A vacuum circuit breaker for 40.5 kV has an earthed shaft that works a live lever in each phase. The part wanted is the insulating body of the rod between them.

- The hinge centres are 426 mm apart. A steel eye takes up 28 mm of this at the crank, and an adjusting stud 43 mm at the lever.
- Eye and stud each have a knurled shank, 8.5 mm in diameter and 45 mm long, which this part must hold on its axis.
- At least 300 mm of air between the metal ends, and 600 mm along the surface; 185 kV impulse.
- Closing presses the rod with 3 kN x 58 / 120 = 1.45 kN, from an estimated contact force. Opening pulls it.
- 10,000 operations, in dry indoor air.
- Yearly need: 1,500.

The rod has to insulate and push at once, so it is epoxy, cast by pressure gelation round both steel shanks. The hinges leave 355 mm for the resin, which is more than the 300 mm of air.

Ten sheds of 56 mm alternate with eleven ribs of 41 mm. Each shed adds about 25 mm of surface and each rib 11.4 mm: 355 + 10 x 25 + 11 x 11.4 = 730 mm. Their flanks have 6° of draft to leave the mould, and their tips are round.

The core is 27 mm, which puts 9.25 mm of resin over the shanks. Between the shanks, 265 mm is solid resin. With resin of 10,000 N/mm² stiffness, the core would buckle at about π² x 10,000 x 26,100 / 426² = 14 kN, against a load of 1.45 kN. The crank end has a boss of 40 mm, 23 mm long.

CAD program (CadQuery, mm):

```python
"""Drive rod. z = 0 is the resin's end at the crank, and z points to the lever.
ROD_START, ROD_END and ROD_SHED_AT are measured from the hinge centre at the crank, which lies at z = -28."""

from math import cos, radians, sin, tan
import cadquery as cq

ROD_START, ROD_END, ROD_SHED_AT, ROD_SHED_PITCH, ROD_SHEDS, CAST_IN = 28, 383, 93, 26.8, 10, 45
ROD_CORE_D = 27
ROD_RIB_D = 41
ROD_SHED_D = 56
ROD_BOSS_D = 40
ROD_BOSS_LONG = 23


def shed(profile, at, core, outside, tip, draft=6):
    """Continue the half section (r, z) over one round-tipped, drafted insulator shed."""
    angle = radians(draft)
    apex = outside / 2 - tip + tip / sin(angle)
    root = (apex - core / 2) * tan(angle)
    tip_r, tip_z = outside / 2 - tip + tip * sin(angle), tip * cos(angle)
    return (
        profile.lineTo(core / 2, at - root)
        .lineTo(tip_r, at - tip_z)
        .threePointArc((outside / 2, at), (tip_r, at + tip_z))
        .lineTo(core / 2, at + root)
    )


def knurled_end(diameter, length, radius):
    """What the resin grips: diamond knurled, and rounded to ease the field."""
    return cq.Workplane("XY").circle(diameter / 2).extrude(length).faces(">Z").edges().fillet(radius)


ROD_SHANK = (8.5, CAST_IN, 1)

length = ROD_END - ROD_START

profile = (
    cq.Workplane("XZ")
    .moveTo(0, 0)
    .lineTo(ROD_BOSS_D / 2, 0)
    .lineTo(ROD_BOSS_D / 2, ROD_BOSS_LONG)
    .lineTo(ROD_CORE_D / 2, ROD_BOSS_LONG + 2)
)
for k in range(-1, 2 * ROD_SHEDS):
    at = ROD_SHED_AT - ROD_START + ROD_SHED_PITCH / 2 * k
    profile = shed(profile, at, ROD_CORE_D, ROD_RIB_D if k % 2 else ROD_SHED_D, 1.8)

rod = (
    profile.lineTo(ROD_CORE_D / 2, length)
    .lineTo(0, length)
    .close()
    .revolve(360, (0, 0, 0), (0, 1, 0))
)
rod = rod.edges("%CIRCLE").filter(lambda e: abs(e.radius() - ROD_BOSS_D / 2) < 1e-4).fillet(3)
rod = rod.faces(">Z").edges().fillet(2)

shank = knurled_end(*ROD_SHANK)
result = rod.cut(shank).cut(shank.mirror("XY").translate((0, 0, length)))
```
